In a linear drive inside a tube, this piece closes the bearing housing and carries the parts that guide the piston. Heights run from the housing's face toward the piston.

- Tube bore: 47 mm. The piston must stop at a height of 16 mm, at up to 450 N.
- Bearings: two, 22 mm outside, 14 mm high together in a seat 15 mm deep. Only their outer rings may be touched.
- A 16 mm spindle head turns on the axis. Its M4 set screw is reached from 0° at a height of 10 mm.
- Four M3 x 60 screws on a 28 mm circle, at 45° and every 90°, run through this piece and 46 mm of housing into the motor (7 mm of thread).
- Two 6 mm rods stand at 13.5 mm radius, at 90 and 270°, and are locked here.
- Two flat keys, 10 x 2 mm, at 0 and 180°, inner faces at 20.7 mm radius. Each is held by a 3 x 10 mm spring pin at a height of 4.5 mm and bears 39 N sideways. The key at 0° has a 5 mm hole at a height of 10 mm, which leads to the spindle's set screw.
- Three a year.

Small threads, pins and an end stop share one disc, so it is turned from aluminium bar, then milled and drilled.

The disc is 16 mm high, which puts its face where the piston must stop, and 46.2 mm across, loose in the tube. A spigot of 21.9 mm, 0.9 mm high, enters the bearing seat. It holds the outer rings with 0.1 mm to spare, so they are kept in but not squeezed. The 18 mm bore clears the spindle by 1 mm.

The screw heads are sunk 7.5 mm. That leaves 8.5 mm under them, and 60 - 8.5 - 46 = 5.5 mm of thread in the motor.

The rods stand in 6.1 mm holes, each locked by an M3 set screw from the side. The keys lie in seats 10.1 mm wide over the full height, with pin holes 8.5 mm deep. A 5 mm hole at 0° reaches the spindle's set screw.

The part in CadQuery (millimetres):

```python
"""Bearing cover."""

import cadquery as cq

BIG, WALL = 50, 1.5  # polished aluminium tube, cold drawn to EN 754-8: within 0.15 on its mean diameter and 0.35 at any point
EDGE = 0.5  # broken edges and lead-ins
PASS = 3.4
STROKE, REST = 150, 5  # REST: how far it stands from its inner stop
IN_TUBE = BIG - 2 * WALL - 0.4  # what is screwed fast in the outer tube
BUSH = dict(length=100)
PISTON = dict(skirt=15, floor=14, socket=20)
KEY = dict(thick=2, r=20.7, seat=10.1, pin_at=4.5)
PIN = dict(d=3, length=10, sunk=0.5)
COVER = dict(height=16, spigot=0.9, sink=7.5)
BLOCK = dict(bore=18, seat=15, port=5)
SPINDLE = dict(screw_at=11)
GUIDE = dict(d=6, r=13.5)
MOTOR = dict(circle=28)
B608 = dict(d=22, wide=7)
PISTON_Z = -BUSH["length"] - (STROKE - REST) - PISTON["socket"] - PISTON["floor"]
COVER_Z = PISTON_Z - PISTON["skirt"] - REST - COVER["height"]
BEARING_Z = COVER_Z - BLOCK["seat"]
SPINDLE_Z = BEARING_Z + 2 * B608["wide"]
PORT_AT = SPINDLE_Z - COVER_Z + SPINDLE["screw_at"]

cover = (
    cq.Workplane("XY")
    .circle((IN_TUBE - 0.4) / 2)
    .extrude(COVER["height"])
    .edges("%CIRCLE")
    .chamfer(EDGE)
    .faces("<Z")
    .workplane()
    .circle((B608["d"] - 0.1) / 2)
    .extrude(COVER["spigot"])
    .faces(">Z")
    .workplane()
    .hole(BLOCK["bore"])
    .faces(">Z")
    .workplane()
    .polarArray(MOTOR["circle"] / 2, 45, 360, 4)
    .cboreHole(PASS, 6, COVER["sink"])
    .faces(">Z")
    .workplane()
    .polarArray(GUIDE["r"], 90, 360, 2)
    .hole(GUIDE["d"] + 0.1)
)

rod_locks = (
    cq.Workplane("XZ", origin=(0, -IN_TUBE / 2, COVER["height"] / 2))
    .circle(3 / 2)  # tapped M3
    .extrude(-(IN_TUBE / 2 - GUIDE["r"]))
    .mirror("XZ", union=True)
)

key_slots = (
    cq.Workplane("XY")
    .box(BIG, KEY["seat"], COVER["height"], centered=(False, True, False))
    .translate((KEY["r"], 0, 0))
    .mirror("YZ", union=True)
)

key_pins = (
    cq.Workplane("YZ", origin=(KEY["r"], 0, KEY["pin_at"]))
    .circle(PIN["d"] / 2)
    .extrude(-(PIN["length"] - KEY["thick"] + PIN["sunk"]))
    .mirror("YZ", union=True)
)

cover_port = (
    cq.Workplane("YZ", origin=(KEY["r"], 0, PORT_AT))
    .circle(BLOCK["port"] / 2)
    .extrude(-KEY["r"])
)

result = cover.cut(rod_locks).cut(key_slots).cut(key_pins).cut(cover_port)
```
